Design the sliding bar that turns on a tape recorder's motor when play, rewind or forward is pressed, and that stops a second of these keys from going in.

Datum: the chassis' middle plane, and the lower end of a slot in it. Positions run along the slot, in mm.
- Slot: 2.25 wide, 30.1 long, in 0.91 sheet.
- The levers cross at right angles, 0.5 to 1.4 from the middle plane: play above; rewind and forward below.
- Each lever has a cam slot with a mouth 1.6 wide. The channel is 1.85 high along the bar and has 32 degree ramps. At rest its lower edge is at 1.2 (forward), 7.9 (play) and 12.4 (rewind). The cams lift the bar 1.9, 2.4 and 1.4 and bring it back.
- The rewind lever covers 11 to 18 on the underside.
- Power switch: plunger tip at 26.0, its axis 6.2 below the middle plane; 0.5 N, makes at 0.6, travel 3.

It slides greased on steel, 200,000 a year.

The bar lives inside the thickness of the chassis, so it is 0.85 mm thick and 2.1 mm wide, with 0.15 mm of side play. At 27.5 mm long it still has 0.2 mm of slot left at the highest lift. Moulded acetal slides well on steel and brings pegs and finger in the same shot.

Three pegs, 1.2 x 1.6 mm, reach through their levers: one up, two down. Their corners are cut at 32 degrees, so that a face and not an edge rides the ramp. The channel leaves them 0.25 mm. When one lever has lifted the bar, the other two pegs stand beside their channels and block those levers.

A finger, 1.9 x 1.6 mm, reaches 7.4 mm down to the plunger. Even the smallest lift, 1.4 mm, is over twice what the switch needs. A bevel on its tip leads it past the plunger at assembly.

The finger pulls on a thin overhanging end, so a rib 1.5 mm deep stiffens it. The rib starts 0.4 mm beyond the rewind lever.

The part in CadQuery (millimetres):

```python
"""Switch bar. Lies greased in the chassis' slot, whose lower end is at y = 42 here; z = 0 is the chassis' middle plane. Play, rewind and forward lift it; its finger closes the power switch."""

from math import radians, tan
import cadquery as cq

DRAFT = 0.6
KEYS = {"record": (92.4, 14.8, 9.6, 8.2, -5.2, 4.5), "stop": (83, 12.2, 7.8, 7, -5.2, 3), "play": (71.1, 14.8, 11.2, 8.2, -5.2, 4.5),
        "rewind": (57.5, 14.8, 10.8, 8.2, -5.2, 4.5), "forward": (46.3, 14.8, 10.8, 8.2, -5.2, 4.5)}
LANE = {k: v[0] for k, v in KEYS.items()}
SHEET = 0.91
GAP = 0.05
CHASSIS_Z = 13.05
CHASSIS_TOP = CHASSIS_Z + SHEET
UPPER = CHASSIS_TOP + GAP
LOWER = CHASSIS_Z - GAP - SHEET
LEVEL = {"record": UPPER, "stop": LOWER, "play": UPPER, "rewind": LOWER, "forward": LOWER}
HALF = 2.5
BAR_Z = CHASSIS_Z + SHEET / 2
BAR_T = 0.85
PEG = (1.2, 1.6)
SWITCH_Y = (42, 69.5)
SWITCH_W = 2.1
FINGER_Y = 68
GATE_SLOPE = 32
RIB = (0.9, 1.5)
GATES = {"rewind": (54.4, 1.4), "forward": (43.2, 1.9), "play": (49.9, 2.4)}  # y of the switch bar's peg, and how far that lever lifts it
BOARD_Z = 4
BOARD_T = 0.8
BOARD_TOP = BOARD_Z + BOARD_T


def peg(name, y, lead, back=0):
    """Stands on a bar and reaches into a lever's level; the corners that ride a ramp are cut away."""
    half, y = PEG[0] / 2, y + 0.02
    return (
        cq.Workplane("XY")
        .polyline([(-half, y + lead), (0, y), (half, y), (half, y + PEG[1] - back), (-half, y + PEG[1])])
        .close()
        .extrude(LEVEL[name] - BAR_Z + SHEET * (LEVEL[name] == UPPER))
    )


low, drop = BOARD_TOP + 1.3 - BAR_Z, PEG[0] * tan(radians(GATE_SLOPE))

bar = (
    cq.Workplane("XY", origin=(0, SWITCH_Y[0], 0))
    .box(SWITCH_W, SWITCH_Y[1] - SWITCH_Y[0], BAR_T, centered=(True, False, True))
    .edges("|Z")
    .fillet(0.3)
)
for name, (y, _) in GATES.items():
    bar = bar.union(peg(name, y, drop / 2, drop))

finger = cq.Workplane("XY", origin=(0, FINGER_Y - 0.75, 0)).rect(1.9, 1.6).extrude(low, taper=DRAFT)

# stiffens the end that overhangs the rewind lever
rib_y = (LANE["rewind"] + HALF + 0.4, FINGER_Y - 1)
rib = (
    cq.Workplane("XY", origin=(0, sum(rib_y) / 2, 0))
    .rect(RIB[0], rib_y[1] - rib_y[0])
    .extrude(-BAR_T / 2 - RIB[1], taper=DRAFT)
)

# leads past the plunger
ramp = (
    cq.Workplane("YZ")
    .polyline([(FINGER_Y - 0.7, low), (FINGER_Y + 0.1, low), (FINGER_Y + 0.1, low + 0.8)])
    .close()
    .extrude(1, both=True)
)

result = bar.union(finger).union(rib).cut(ramp)
```
